Small children lift and lower a sliding door by this grip.

- Datum: the door's front face. Two M4 screws come through the door, 101.6 mm apart.
- A foot 11 mm high stands round each screw. The grip's ends sit in the feet, on floors 2 mm thick, and the feet are bored to suit. The screws reach 4.2 mm beyond those floors.
- The case's front panel stands 3 mm proud of the door. Leave at least 12 mm between it and the grip for fingers.
- Nothing may stand out more than 30 mm from the door.
- Worst load: 100 N at the middle of the grip, upwards or outwards.
- It is handled all day with wet hands.

We need 100 a year.

Wet hands and a 100 N pull suggest stainless steel, and a bent rod needs no tooling of its own. The grip is 6 mm rod in 304, bent to a U, tapped at both ends, tumbled and blackened.

Taken as a simple beam, the middle sees 100 x 101.6 / 4 = 2,540 N mm. A 6 mm rod has a section modulus of 21.2 mm³, so the stress is 120 MPa, under the steel's yield of about 205 MPa. The diameter also leaves 1 mm of wall round the M4 threads.

Both bends have a 9 mm centreline radius, 1.5 times the rod. The grip's centreline is 20.5 mm from the door, which leaves 14.5 mm for fingers in front of the panel.

The ends are tapped 6 mm deep in holes 7.5 mm deep, so the screws clamp the feet before they bottom.

CAD program (CadQuery, mm):

```python
"""Handle."""

import cadquery as cq

HANDLE_PITCH = 101.6
HANDLE_OUT = 20.5
HANDLE_D = 6
HANDLE_BEND = 9
FOOT_FLOOR = 2
HANDLE_TAP_DEPTH = 6
HANDLE_DRILL_DEPTH = 7.5
M4 = 4
M4_CORE = 3.3

x = HANDLE_PITCH / 2
path = (
    cq.Workplane("XZ")
    .moveTo(-x, FOOT_FLOOR)
    .vLineTo(HANDLE_OUT - HANDLE_BEND)
    .tangentArcPoint((HANDLE_BEND, HANDLE_BEND), relative=True)
    .hLineTo(x - HANDLE_BEND)
    .tangentArcPoint((HANDLE_BEND, -HANDLE_BEND), relative=True)
    .vLineTo(FOOT_FLOOR)
)
handle = cq.Workplane("XY", origin=(-x, 0, FOOT_FLOOR)).circle(HANDLE_D / 2).sweep(path)

feet = cq.Workplane("XY", origin=(0, 0, FOOT_FLOOR)).rarray(HANDLE_PITCH, 1, 2, 1)
handle = handle.cut(feet.circle(M4 / 2).extrude(HANDLE_TAP_DEPTH))

feet = cq.Workplane("XY", origin=(0, 0, FOOT_FLOOR)).rarray(HANDLE_PITCH, 1, 2, 1)
handle = handle.cut(feet.circle(M4_CORE / 2).extrude(HANDLE_DRILL_DEPTH))

result = handle
```
